Along each side of a cutting bed runs a thin sheet wall. Operators push sheets against it, and it must not bend into the path of a moving belt hanger behind it. We need a support that backs the wall at each cross bearer.

Interfaces, from the bearer's top and the wall's outer face:
1. The bearer is steel tube, 50.8 mm wide along the wall, with 3 mm walls.
2. The wall is upright and flat to 132 mm above the bearer, then bends outward over the support.
3. The hanger passes 40 mm from the wall.

A sheet pushes with 300 N at a height of 123 mm. The support may give 0.2 mm at most. The wall has to stay removable. 1,500 supports a year.

A short cantilever does this job: it is fixed to the bearer and only touches the wall, which can then be lifted out. Box tube suits it, because it is stiff both ways and needs only two saw cuts.

I choose S235 tube of 22.225 x 31.75 mm with 3 mm walls. The short side points away from the bed, which leaves about 18 mm to the hanger. The long side gives the wall a broad face to lean on and still fits on the 50.8 mm bearer.

The push bends the post by 300 × 123³ / (3 × 210,000 × 18,200) = 0.049 mm, at a stress of 23 MPa. This takes the foot as rigid. The bearer's 3 mm top wall bends under it too and tips the post, so the whole give is larger: push a welded post with 300 N and measure it against the 0.2 mm before the series is made. The height is 130 mm: above the line of the push, and just under the point where the wall starts to bend outward.

CAD program (CadQuery, mm):

```python
"""Sill post, drawn about the middle of its foot on the bearer's top; z is up, x points away from the wall, and the wall's outer face lies at x = -11.11."""

import cadquery as cq

WALL, TUBE_CORNER = 3, 1.5  # of the frame's box tubes, and their outer radius in walls
SKIN_BRACKET = (22.225, 31.75)
SILL_POST_H = 130  # a post on each bearer backs the wall


def box_tube(w, h, wall, length):
    outer = cq.Workplane("XY").rect(w, h).extrude(length).edges("|Z").fillet(TUBE_CORNER * wall)
    bore = (
        cq.Workplane("XY")
        .rect(w - 2 * wall, h - 2 * wall)
        .extrude(length)
        .edges("|Z")
        .fillet((TUBE_CORNER - 1) * wall)
    )
    return outer.cut(bore)


# takes the push of a sheet against the bed's side; its face toward the wall is left unwelded
result = box_tube(*SKIN_BRACKET, WALL, SILL_POST_H)
```
